Patients' arms and heads must not slip off the head end of the treatment table. Design a low wall round that end.

Datum: the table's top surface and its head end. The table is 400 wide with 50 mm corner radii. Its rim is a 3 mm wall, and inside that the core can be cut away to a depth of 30 to take your part, which will be bonded there. Nothing may stand outside the rim.

The wall should be at least 120 high and reach at least 350 back along both sides. Its ends must not catch sleeves or sheets. Use no metal, because the beam and X-rays pass nearby. Allow 200 N of sideways lean at the top of one side. Wiped with disinfectant daily; four a year.

One strip bent into a U has no joints to trap dirt. I cut it on a router from 8 mm flame-retardant ABS, bend it hot over a form and paint it. A laser would melt and char ABS this thick, and give off hydrogen cyanide. A simple form is enough for four a year.

The outside is 3.3 mm inside the table's edge, 393.4 wide with 46.7 mm corners, so it goes in behind the rim. At 3 mm it would be the very size of the opening, 394 wide with 47 corners, and would neither slip in nor leave room for the adhesive; the other 0.3 all round is for that. The inner face is then 3.3 + 8 = 11.3 from the table's edge. I ask the table's designer to cut the core and the sheets on top of it back to 11.6 from that edge along the wall, which leaves 0.3 for adhesive on the inside too. The wall goes 30 down for the bond and stands 142 above the table. The sides run back 400 from the head end. Their ends slope up over 118 mm and round into the top with an 80 radius, so there is no upright corner to catch on.

Leaning bends a side at the table's surface with 200 × 142 = 28 N m. Over the 190 mm of straight side at full height, 8 thick, that is 14 MPa, moderate for ABS.

The end wall has seven 8.5 mm holes.

CAD program (FreeCAD, mm):

```python
"""Head guard. z = 0 is the table's top, y = 0 its middle, and its head end lies at x = 1910."""

import FreeCAD as App
import Part
from FreeCAD import Vector

TABLE_FOOT = -290
TABLE_LENGTH = 2200
TABLE_WIDTH = 400
TABLE_HEAD = TABLE_FOOT + TABLE_LENGTH
HEAD_CORNER = 50
GUARD_HEIGHT = 142
GUARD_THICK = 8
HEAD_GUARD_FROM = 1510
GUARD_SLOPE = 118
GUARD_ROUND = 80
GUARD_LAP = 30  # the guard is bonded so deep inside the table's wall
TABLE_WALL = 3
GLUE_GAP = 0.3  # for the adhesive between the table's wall and the guard, all round


def table_block(inset_by):
    block = Part.makeBox(
        TABLE_LENGTH - 2 * inset_by,
        TABLE_WIDTH - 2 * inset_by,
        GUARD_LAP + GUARD_HEIGHT,
        Vector(TABLE_FOOT + inset_by, -TABLE_WIDTH / 2 + inset_by, -GUARD_LAP),
    )
    corners = [e for e in block.Edges if e.BoundBox.ZLength > GUARD_HEIGHT and e.BoundBox.XMin > HEAD_GUARD_FROM]
    return block.makeFillet(HEAD_CORNER - inset_by, corners)


def guard_profile(tip):
    """A guard from the side: it rises from its tip, and runs to the table's end."""
    top = (tip + GUARD_SLOPE, GUARD_HEIGHT)
    points = [(tip, 0), (tip, -GUARD_LAP), (TABLE_HEAD, -GUARD_LAP), (TABLE_HEAD, GUARD_HEIGHT), top]
    outline = Part.makePolygon([Vector(x, -TABLE_WIDTH / 2, z) for x, z in points + points[:1]])
    side = Part.Face(outline).extrude(Vector(0, TABLE_WIDTH, 0))
    top_edge = [e for e in side.Edges if e.CenterOfMass.distanceToPoint(Vector(top[0], 0, top[1])) < 0.01]
    return side.makeFillet(GUARD_ROUND, top_edge)


def guard(tip, inset_by):
    wall = table_block(inset_by).cut(table_block(inset_by + GUARD_THICK))
    return wall.common(guard_profile(tip))


HEAD_GUARD_HOLES = [(y, z) for z, ys in ((118, (-33, 33)), (82, (-33, 33)), (46, (-33, 0, 33))) for y in ys]

wall = guard(HEAD_GUARD_FROM, TABLE_WALL + GLUE_GAP)
holes = [
    Part.makeCylinder(8.5 / 2, GUARD_THICK, Vector(TABLE_HEAD - TABLE_WALL - GLUE_GAP, y, z), Vector(-1, 0, 0))
    for y, z in HEAD_GUARD_HOLES
]

result = wall.cut(holes).removeSplitter()
Part.show(result)
```
